Two forearm tubes meet a picking robot's platform at each wrist, one in front and one behind, and both swing on this pin. The datum is the middle of the pin's axis.
- Platform: its top face lies 8 mm below the axis and is 44 mm wide along it. It has 5.5 mm screw holes at ±10 mm and 4 mm dowels at ±17 mm, standing 6 mm proud.
- At each end, two bearings of 12 mm bore with a spacer between them fill the length from 23.5 to 46.5 mm. Only their inner rings, 14.9 mm across, may be touched.
- A cap with a 4.5 mm hole must clamp each stack endwise.
- Up to 500 N across the axis at the middle of each stack.
- Bearings are replaced in service, so the seats must survive it.
- 80 a year.

The weak section is the 11.5 mm grinding relief beside each shoulder. The load acts 11.5 mm farther out, so 500 N gives 5.75 N m over 149 mm³, or 39 MPa. Strength is ample. The reason for hardened 42CrMo4 is the seats, which must keep their size when bearings are changed.

The pin is turned with a 20 mm middle, 44 mm long, and milled flat 8 mm below the axis to lie on the platform. Two M5 threads hold it, and two dowel holes 34 mm apart keep it straight. They are 0.02 mm over size, so the pin lifts off by hand.

Shoulders 14.5 mm across touch only the inner rings. Each journal ends at 46 mm, 0.5 mm short of the stack, so the cap presses on the rings and not on the pin. M4 threads in the ends take the caps' screws. All threads are cut soft, then the pin is hardened and tempered, and the journals are ground last.

The model, in OpenSCAD:

```openscad
// Wrist pin. The origin is the middle of its axis, which runs along z; the platform lies toward -y.

$fn = 96;
eps = 0.01;

SIDES = [-1, 1];
LEAD_IN = 0.4;  // chamfer on seats, pilots and shaft ends
DOWEL_PLAY = 0.02;  // oversize reamer in a piece that is slipped over its dowels by hand
DRILL_POINT = 140;
PITCH = [[3, 0.5], [4, 0.7], [5, 0.8], [6, 1], [8, 1.25]];
TAP_DRILL = [[3, 2.5], [4, 3.3], [5, 4.2], [6, 5], [8, 6.8]];
PIN_D = 12;  // 6801-2RS
BEARING_W = 5;
JOURNAL_D = PIN_D - 0.01;
PIN_SHOULDER = 14.5;
// end threads; the pin stops short so that the cap clamps the rings
PIN_THREAD = 4;
PIN_TAP = 10;
PIN_SHORT = 0.5;
// grinding reliefs
RELIEF_W = 1;
RELIEF_D = 11.5;
WRIST_D = 20;
WRIST_L = 44;
WRIST_FLAT = 8;
FOOT_SCREWS = 20;
FOOT_TAP = 10;
DOWEL_D = 4;
DOWEL_DEPTH = 7;
WRIST_DOWELS = 34;  // two under each pin keep the wrist axes parallel
BLOCK_T = 24;
SEAT_DEPTH = 5.5;
TUBE_SPAN = 70;
BLOCK_SPACER_L = BLOCK_T - 2 * SEAT_DEPTH;
STACK = BLOCK_SPACER_L + 2 * BEARING_W;  // over a block's two inner rings
WRIST_JOURNAL = (TUBE_SPAN - STACK) / 2;
WRIST_END = WRIST_JOURNAL + STACK - PIN_SHORT;

// A turned piece, from (diameter, z) corners.
module turned(points) {
    rotate_extrude()
        polygon([for (p = points) [p[0] / 2, p[1]]]);
}

function point_of(d) = d / 2 / tan(DRILL_POINT / 2);

function drill_depth(thread, depth) = depth + 1.6 * lookup(thread, PITCH);

// A blind thread, with the tap drill running on below it.
module tapped(thread, depth) {
    core = lookup(thread, TAP_DRILL);
    floor_z = -drill_depth(thread, depth);
    turned([
        [0, eps], [thread, eps], [thread, -depth], [core, -depth],
        [core, floor_z], [0, floor_z - point_of(core)]
    ]);
}

// A drilled hole with a lead-in.
module dowel_hole(d, depth) {
    mouth = d + 2 * LEAD_IN;
    turned([
        [0, eps], [mouth, eps], [mouth, 0], [d, -LEAD_IN],
        [d, -depth], [0, -depth - point_of(d)]
    ]);
}

// Corners of a bearing journal, from its end to its shoulder.
function journal(shoulder, end, d = JOURNAL_D, neck = RELIEF_D) =
    let (relief = shoulder + RELIEF_W)
    [[d - 2 * LEAD_IN, end], [d, end - LEAD_IN], [d, relief], [neck, relief], [neck, shoulder]];

function wrist_pin_profile() =
    let (half = concat(journal(WRIST_JOURNAL, WRIST_END), [
        [PIN_SHOULDER, WRIST_JOURNAL],
        [PIN_SHOULDER, WRIST_L / 2],
        [WRIST_D - 2 * LEAD_IN, WRIST_L / 2],
        [WRIST_D, WRIST_L / 2 - LEAD_IN]
    ]))
    concat(
        [for (p = half) [p[0], -p[1]]],
        [for (i = [len(half) - 1 : -1 : 0]) half[i]]
    );

module pin() {
    difference() {
        turned(concat([[0, -WRIST_END]], wrist_pin_profile(), [[0, WRIST_END]]));

        for (turn = [0, 180])
            rotate([turn, 0, 0])
                translate([0, 0, WRIST_END])
                    tapped(PIN_THREAD, PIN_TAP);

        translate([0, -WRIST_FLAT - WRIST_D / 2, 0])
            cube([WRIST_D + 2 * eps, WRIST_D, WRIST_L + 2 * eps], center = true);

        for (side = SIDES) {
            translate([0, -WRIST_FLAT, side * FOOT_SCREWS / 2])
                rotate([90, 0, 0])
                    tapped(5, FOOT_TAP);
            translate([0, -WRIST_FLAT, side * WRIST_DOWELS / 2])
                rotate([90, 0, 0])
                    dowel_hole(DOWEL_D + DOWEL_PLAY, DOWEL_DEPTH);
        }
    }
}

pin();
```
